- A side wall that keeps fingers and yarn away from the drive pinion of a robot's floor track.
- Needed: 400 a year, one on each robot.
- Datum: the pinion's axis, at the underside of a flat steel lid, from which the wall hangs. The lid is 2 mm thick, and rounded at 96 mm radius on the side away from the rack.
- The pinion turns between 8 and 48 mm below the lid, at up to 150 rpm. Its teeth reach 84 mm from the axis.
- A straight rack passes on one side, its tooth tips 76 mm from the axis. The wall must leave it free over its whole length.
- No working load, but a boot may hit it.
- Grease is thrown off the teeth.

A wall round the pinion, open towards the rack and underneath, guards the most with one piece. I roll it from a single strip.

The outside radius is 96 mm, flush with the lid's rounded edge for welding. In 2 mm sheet that leaves 10 mm to the tooth tips, enough for a dent from a boot. At 60 mm high it hangs 12 mm below the pinion, so a finger that slides in flat underneath doesn't meet the teeth, and grease lands on the wall. A finger that points upward there still reaches them, 12 mm above the wall's edge. The wall alone is therefore no safe guard: the track may run only inside a fence whose interlocked gate stops it. A floor welded to the wall is no way out, as the pinion is pushed onto its shaft from below once the lid is on. Fence and gate aren't part of the robot, so I ask the cell's designer for both. The fence is to be 2 m high, at most 120 mm off the floor, and at least 850 mm from the pinion all along its travel, so that no arm reaches the teeth over or under it. The gate is to cut the track's drive through the cabinet's stop circuit, and to unlock only when the pinion stands still. The robot's arm needs such a fence anyway, further out.

The wall covers 276°. Its two ends then stand 71 mm from the axis towards the rack, just under 5 mm short of the tooth tips. A longer arc would soon touch them.

The flat strip is about 458 mm long. DC01 rolls evenly and welds well to the lid. It is tumbled after rolling, and powder coated with the lid.

The model, in CadQuery:

```python
"""Pinion guard, about the pinion's axis. z = 0 is its lower edge, the lid's underside is at z = 60, and the rack passes on the -X side."""

import cadquery as cq

PINION_GUARD = (96, 60, 2, 276)


def rolled(radius, thickness, height, arc):
    """A rolled shell about z, its middle on +X; radius is its outside."""
    return (
        cq.Workplane("XZ")
        .moveTo(radius - thickness / 2, height / 2)
        .rect(thickness, height)
        .revolve(arc, (0, 0, 0), (0, 1, 0))
        .rotate((0, 0, 0), (0, 0, 1), -arc / 2)
    )


radius, high, thick, arc = PINION_GUARD
guard = rolled(radius, thick, high, arc)

result = guard
```
